Four cables, tied one over another into a band, follow a vehicle's tower as it turns through 180°. They wind on and off a drum fixed to the tower's square tube; this part is that drum.

All positions are from the tube's axis. Angles run anticlockwise from +x, seen from above, and z = 0 is the surface the band rests on.
- Tube: 186 mm square with 73 mm corner radii, so its corners reach radius 101.3.
- Band: cables of 8, 6, 4 and 4 mm, up to z = 24, centred on radius 110. It leaves the drum at 210°, where it must be tied, and at the end of travel is wound as far as 343°.
- A fixed track has its floor at the same level, from radius 122 outward.
- A fixed upright wall, taller than the drum, has its near face at x = 107 with the tower at the start of its travel. From there the tower turns clockwise.
- The tube's face at y = -93 has M4 threads at x = ±9, z = -15.

Only cable drag loads it. 80 a year, indoors.

The drum has to squeeze between the tube's corners at radius 101.3 and the 8 mm cable's inner side at 106. A wall from radius 102 to 105 fits, with 0.7 mm inside and 1 mm outside. So thin an arc, with a floor and a mounting block, suits sintered PA12.

The wall runs from 209° to 346°, just past both ends of the winding, and is 28 mm high against 24 for the band. A 3 mm floor carries the cables out to radius 119 and stays 3 mm clear of the fixed track. It ends at 330° to miss the fixed wall: its corner there reaches x = 103.1, 3.9 mm clear, where a floor run on to 346° would strike. At the end of travel its other end has come round to 29° and clears the wall by 2.9 mm.

A block 36 mm wide and 10 mm deep fills the space to the tube's flat face and takes two screws below the band. It meets the drum over a strip only about 3 mm high, the weakest place, which is enough for cable drag. Two slots at 213° take a tie.

CAD program (CadQuery, mm):

```python
"""Loop shelf. The drum on the fixed tube that the band of cables winds on."""

import cadquery as cq

LOOP_Z, LOOP_WALL, LOOP_H = 240, 3, 28
LOOP_INNER = 110
LOOP_PLAY = 5
LOOP_SPLIT = (119, 122)  # radii at which the shelf's floor ends and the tray's begins
SHELF_FROM, SHELF_FLOOR_TO, SHELF_TO = 209, 330, 346
LOOP_SCREW_Z = 225
SHELF_SCREWS = (-9, 9)
SHELF_TAB = 10
TUBE_W = 186
CLEARANCE = {3: 3.4, 4: 4.5, 5: 5.5, 6: 6.6, 8: 9}


def sector(r0, r1, z0, z1, start, end):
    """Part of a ring about the z axis."""
    return (
        cq.Workplane("XZ")
        .moveTo((r0 + r1) / 2, (z0 + z1) / 2)
        .rect(r1 - r0, z1 - z0)
        .revolve(end - start, (0, 0, 0), (0, 1, 0))
        .rotate((0, 0, 0), (0, 0, 1), start)
    )


def tie_slots(r, angle):
    """Two slots in a wall, for a tie round the band of cables."""
    return (
        cq.Workplane("XY")
        .pushPoints([(r, 0, z) for z in (1, LOOP_H - 3)])
        .box(4 * LOOP_WALL, 5, 2)
        .rotate((0, 0, 0), (0, 0, 1), angle)
    )


drum, face, low = LOOP_INNER - LOOP_PLAY, -TUBE_W / 2, LOOP_SCREW_Z - LOOP_Z

tab = (
    cq.Workplane("XY", origin=(0, face - SHELF_TAB, low - 8))
    .box(36, SHELF_TAB, 8 - low, centered=(True, False, False))
)
screws = (
    cq.Workplane("XZ", origin=(0, face - SHELF_TAB, low))
    .pushPoints([(x, 0) for x in SHELF_SCREWS])
    .circle(CLEARANCE[4] / 2)
    .extrude(-SHELF_TAB)
)

shelf = (
    sector(drum - LOOP_WALL, drum, -LOOP_WALL, LOOP_H, SHELF_FROM, SHELF_TO)
    .union(sector(drum, LOOP_SPLIT[0], -LOOP_WALL, 0, SHELF_FROM, SHELF_FLOOR_TO))
    .union(tab)
    .cut(tie_slots(drum - LOOP_WALL, SHELF_FROM + 4))
    .cut(screws)
)

result = shelf
```
